At the rear of a travelling gantry's beam is a hollow platform. It needs a closing skin above and an identical one below; a fitter stands on the upper one.

What it meets, from the platform's centre:
- Two long walls, 1,960 mm long, whose outer faces lie 560 mm to either side.
- Four cross walls, 8 mm thick, centred 346 and 976 mm to either side along the length.
- The beam's 700 mm wide flange, 8 mm thick, butts against the middle of one long edge and is welded there, flush on both faces.

Load: a person of 1.5 kN standing anywhere. Indoors, with dust and some water.

Demand: 400 a year, two for each gantry.

The skin closes the box and continues the beam's flange, so it takes the flange's thickness: 8 mm, S235. The faces then run level across the butt weld. Its outline, 1,120 by 1,960 mm, ends flush with the outer walls.

Someone standing between the two inner walls loads the widest bay, 684 mm clear. Taking a strip as wide as the span, 1,500 × 684 / 4 = 257 N m bends a section of 684 × 8² / 6 = 7,300 mm³. That gives 35 MPa, so no ribs are needed under the plate.

It is cut by laser as a plain rectangle, without holes, and the same blank serves above and below. Its edges are broken by 0.25 mm for handling. Smooth painted plate with no tread pattern would be slippery when wet, and not fit for a fitter to stand on. So the upper skin's whole top face gets a non-slip coat, with grit of 0.5 to 1 mm strewn into the wet paint after welding. The lower skin is painted plain.

That face also lies 2.7 m above the floor, and the plate alone leaves its edges unguarded. Before anyone stands there, the platform's outer walls must carry a railing round every open edge, 1,100 mm high above the deck, with a knee rail and a toe board 100 mm high. This is asked of the walls' designer. Only the 700 mm where the beam joins stay open, as the way in; the beam's designer is asked to guard the way there likewise. The plate ends flush with the outer walls, so posts bolted to their outer faces pass its edges, and it needs no holes for them.

The part in OpenSCAD (millimetres):

```openscad
// Platform deck.

$fn = 96;

EDGE_BREAK = 0.25;  // on the cut edges of plates too large to tumble
PLATE = 8;
PLATFORM = [1120, 1960];

// A plate on z = 0, with the edges of its lowest and its highest face broken.
module plate(size, thickness) {
    hull() {
        translate([0, 0, EDGE_BREAK])
            linear_extrude(thickness - 2 * EDGE_BREAK)
                square(size, center = true);
        linear_extrude(thickness)
            offset(delta = -EDGE_BREAK)
                square(size, center = true);
    }
}

// the upper one's top face gets grit of 0.5 to 1 mm in its paint, after welding
plate(PLATFORM, PLATE);
```
